- Carries and drives a 54 kg machine on carpet. Twelve are needed a year.
- Axle: 14 mm hexagon with its corners rounded to 15 mm.
- Datum: the outer face of a 19 mm spacer on the axle. The axle ends 16.5 mm further out, where a screw pulls an 18 mm washer against it.
- Tyre: a strip of rubber belting 6 mm thick and 30 mm wide, bonded on. Diameter over the tyre is 152 mm, and its middle lies 8 mm outboard of the datum.
- Room: the frame's face is 19.5 mm inboard, the bumper line 30.5 mm outboard.
- Worst load: 290 N on one wheel, which slips at 26 N m.

Belting of 6 mm under a 152 mm tyre leaves a rim of 140 mm, 30 mm wide. At twelve a year I turn it from a slice of 6061 bar, then mill the windows and broach the hexagon.

The hub is 16 mm long, 0.5 mm less than its room, so the screw tightens on the axle's end and not on the wheel. The web has the same 16 mm, and flares to the rim's full width only outside 61.5 mm radius. That dishes both sides and saves weight.

Five spokes are left between the windows. They are 8 mm wide at the hub and 21 mm at the rim. At 26 N m each takes 85 N at 61 mm radius. Treated as a cantilever 46 mm long, it bends with 85 x 46/171 = 23 MPa at the root. The window corners have 3.2 mm fillets, which a small end mill can cut.

The part in CadQuery (millimetres):

```python
"""Wheel. z runs along the axle from the wheel's middle, which lies 8 mm outboard of the datum, the spacer's outer face."""

import math
import cadquery as cq

HEX_LEAD_IN = 0.6
HEX = 14
HEX_PLAY = 0.1
WHEEL = 152
TREAD_T = 6
WHEEL_W = 30
RIM_R, DISH_R, DISH, WEB = WHEEL / 2 - TREAD_T, 61.5, 7, 16
SPOKES, HUB_R, WINDOW_R, SPOKE_ROOT, SPOKE_TAPER = 5, 15, 61, 3.8, 16
SPOKE_FILLET = 3.2


def half_section(points):
    """An outline of (radius, z) points, to be revolved about z."""
    return cq.Workplane("XZ").polyline(points).close()


def hex_bore(across_flats, length):
    """A broached hexagon up from z = 0, with a lead-in at both mouths."""
    r, lead = across_flats / 2, HEX_LEAD_IN
    across_corners = (across_flats + HEX_PLAY) / math.cos(math.radians(30))
    lead_ins = half_section(
        [(0, 0), (r + lead, 0), (r, lead), (r, length - lead), (r + lead, length), (0, length)]
    ).revolve(360, (0, 0), (0, 1))
    return cq.Workplane("XY").polygon(6, across_corners).extrude(length).union(lead_ins)


def spoke_window():
    """One window between two spokes, centred on +x."""
    taper = math.radians(SPOKE_TAPER / 2)

    def corner(radius):
        # where the spoke's flank meets the circle of this radius
        flank = taper + math.asin(SPOKE_ROOT / 2 * math.cos(taper) / radius)
        angle = math.pi / SPOKES - flank
        return radius * math.cos(angle), radius * math.sin(angle)

    (xi, yi), (xo, yo) = corner(HUB_R), corner(WINDOW_R)
    return (
        cq.Workplane("XY", origin=(0, 0, -WHEEL_W / 2))
        .moveTo(xi, -yi)
        .lineTo(xo, -yo)
        .threePointArc((WINDOW_R, 0), (xo, yo))
        .lineTo(xi, yi)
        .threePointArc((HUB_R, 0), (xi, -yi))
        .close()
        .extrude(WHEEL_W)
        .edges("|Z")
        .fillet(SPOKE_FILLET)
    )


face, web, lip = WHEEL_W / 2, WEB / 2, DISH_R + DISH
wheel = half_section(
    [(0, -web), (DISH_R, -web), (lip, -face), (RIM_R, -face), (RIM_R, face), (lip, face), (DISH_R, web), (0, web)]
).revolve(360, (0, 0), (0, 1))

window = spoke_window()
for i in range(SPOKES):
    wheel = wheel.cut(window.rotate((0, 0, 0), (0, 0, 1), 90 + (i + 0.5) * 360 / SPOKES))

wheel = wheel.cut(hex_bore(HEX, WEB).translate((0, 0, -web)))

result = wheel
```
